Two heavy batteries stand side by side on the floor of a robot's hull and must not slide when it climbs or brakes.

- Floor: flat 5 mm aluminium sheet, 390 mm wide between the hull's walls. This part is fixed to it for good.
- Batteries: 13 kg each, 165 mm across by 197 mm along, centres 91 mm either side of the middle. Cases may be 2 mm over or under size. They are lowered straight in. Self-adhesive foam tape, 5 mm wide and 1.5 mm thick, lines this part where it faces the cases and takes up the play.
- Hold-down: two posts, 12 mm across flats, stand on this part in the gap between the batteries, 32 mm ahead of and behind the centre. An M6 screw comes up through the floor into each.
- Load: 13 × 9.81 × sin 40° = 82 N from each battery on stairs, several times that in a jolt.
- 60 a year.

The batteries only need a low fence round their feet, since the posts hold them down. One flat frame with two windows gives that. It is laser-cut from 5 mm aluminium 5052-H32, welded to the floor and painted with the hull.

Each window is 167.2 by 199.2 mm, so a case 2 mm over size still clears the metal. A case of nominal size has 1.1 mm on each side, which the foam tape fills. The largest case has only 0.1 mm, and goes in without the tape. The smallest has 2.1 mm, and with one layer of tape all round it could still slide 2 × (2.1 − 1.5) = 1.2 mm, so it needs a second layer along one side and one end of its window. The corners have 3 mm radii.

The bar between the windows is 14.8 mm wide. It takes the two 6.6 mm holes for the post screws, with 4.1 mm left on each side. The outer bars are about 9 mm wide. They can be slim because the floor backs them along their whole length, and the frame never has to span anything. At 368 mm overall it leaves 11 mm to each hull wall for that wall's own weld.

The part in OpenSCAD (millimetres):

```openscad
// Battery frame.

$fn = 96;

CLEAR_6 = 6.6;  // ISO 273, medium

BATTERY = [165, 197, 170];
BATTERY_X = 91;
FRAME_T = 5;
STRAP_SCREWS = [[0, -32], [0, 32]];
BATTERY_PLAY = 1.1;

across = BATTERY[0] / 2 + BATTERY_PLAY;
along = BATTERY[1] / 2 + BATTERY_PLAY;

module rect(u0, u1, v0, v1, radius) {
    translate([u0 + radius, v0 + radius])
        offset(r = radius)
            square([u1 - u0 - 2 * radius, v1 - v0 - 2 * radius]);
}

linear_extrude(FRAME_T)
    difference() {
        rect(-184, 184, -BATTERY[1] / 2 - 10, BATTERY[1] / 2 + 10, 6);
        for (x = [-BATTERY_X, BATTERY_X])
            rect(x - across, x + across, -along, along, 3);
        for (place = STRAP_SCREWS)
            translate(place)
                circle(d = CLEAR_6);
    }
```
